A toy robot's deck is two 2.5 mm plastic plates that meet at a seam. This part joins them from below and also guides the upright leg of the tail.

Take the deck's underside at the middle of the seam as zero: x right, y rearward, z up. The plates offer 1.9 mm holes for 2.3 mm tapping screws at x ±2.5, every 5 mm from y -12.5 to 22.5. Their rear edge is at y 30. Other screw points stick down at y -22.5.

The leg is a 2 mm rod at x -2.5, y 27.5. It passes through the deck and takes a 5 N knock, from behind or the side, at z -37.6. The plastic must not carry that bending. A 4.6 mm collar on the leg has to rest on this part at z 9.55, which sets the tail's height. A second collar comes up against it from below.

Dry outdoor use; 100,000 a year.

The knock makes about 5 × 37 = 185 N·mm at the deck, so the leg needs two steel supports well apart. I stamp one strip of 1 mm DC01, 10 mm wide, and fold its rear end up round the deck's edge into a stirrup. The leg runs in 2.2 mm holes below and above the deck, 9.55 mm apart between the sheets' middles. The collar rests on the top leaf.

The stirrup's back sees 185 / (10 × 1² / 6) = 111 MPa. The row of holes at y 22.5 leaves 5.2 mm of width and could see 213 MPa, near yield, so this section needs a load test.

Eight rows of paired 2.4 mm holes match the plates' grid; four screws are enough to join them. The front end stops at y -15, clear of the other screw points. Bends have a 0.5 mm inside radius, and nickel plating resists damp.

The model, in FreeCAD:

```python
"""Joining strip. Its underside is z = 0; X and Y are the deck's."""

import FreeCAD as App
import Part
from FreeCAD import Vector

GRID = 5
RUN_D = 2.2  # lets a rod turn
CLEAR_D = 2.4  # lets a 2.3 tapping screw pass
PLATE_W = 37
PLATE_ROWS = [(row - 5.5) * GRID for row in range(12)]
EDGE_COLUMN = PLATE_W / 2 - GRID / 2
STRIP_W, STRIP_R = 10, 1.5
BEND_R = 0.5
BRACKET_REACH = 3 * GRID
JOINER_T, JOINER_ROWS = 1, PLATE_ROWS[3:11]
STIRRUP_BEHIND, STIRRUP_AHEAD = 4, 3  # from the tail leg to the stirrup's back and to its free end
WHEEL_D = 71
LEG_L = 50
TEE_STEM = 7.5
TEE_SOCKET = 5.2
GROOVE_D, TYRE_CORD, TYRE_FLAT = 21, 2.5, 0.05  # the tail wheel's groove and its rubber tyre, which flattens a little on the groove's floor
AXLE_Z = WHEEL_D / 2
DECK_UNDER = AXLE_Z + BRACKET_REACH
TAIL_X, TAIL_Y, TAIL_Z = EDGE_COLUMN - PLATE_W / 2, PLATE_ROWS[11], GROOVE_D / 2 + TYRE_CORD - TYRE_FLAT
LEG_Z = TAIL_Z + TEE_STEM - TEE_SOCKET
JOINER_Z = DECK_UNDER - JOINER_T
STIRRUP_H = LEG_Z + LEG_L - TEE_SOCKET - JOINER_Z  # the leg's upper collar sits on it and sets the tail's height


def bend_edges(shape, y):
    """The edges across the strip at y."""
    return [e for e in shape.Edges if e.BoundBox.XLength > STRIP_W / 2 and abs(e.CenterOfMass.y - y) < 0.001]


# It lies under the plates' seam and joins them. Its rear end is folded up round the deck's edge into a stirrup,
# which holds the tail leg below the deck and again above it, so that a knock on the tail goes into steel
front, back = JOINER_ROWS[0] - GRID / 2, TAIL_Y + STIRRUP_BEHIND + JOINER_T
side = [(front, 0), (back, 0), (back, STIRRUP_H), (TAIL_Y - STIRRUP_AHEAD, STIRRUP_H), (TAIL_Y - STIRRUP_AHEAD, STIRRUP_H - JOINER_T),
        (back - JOINER_T, STIRRUP_H - JOINER_T), (back - JOINER_T, JOINER_T), (front, JOINER_T), (front, 0)]
profile = Part.Face(Part.makePolygon([Vector(-STRIP_W / 2, y, z) for y, z in side]))
strip = profile.extrude(Vector(STRIP_W, 0, 0))
strip = strip.makeFillet(BEND_R, bend_edges(strip, back - JOINER_T))
strip = strip.makeFillet(BEND_R + JOINER_T, bend_edges(strip, back))
corners = [e for e in strip.Edges if e.BoundBox.ZLength > JOINER_T / 2 and e.CenterOfMass.y < TAIL_Y]
strip = strip.makeFillet(STRIP_R, corners)

holes = [Part.makeCylinder(CLEAR_D / 2, JOINER_T, Vector(sign * GRID / 2, y, 0)) for y in JOINER_ROWS for sign in (-1, 1)]
holes.append(Part.makeCylinder(RUN_D / 2, STIRRUP_H, Vector(TAIL_X, TAIL_Y, 0)))

result = strip.cut(holes)
Part.show(result)
```
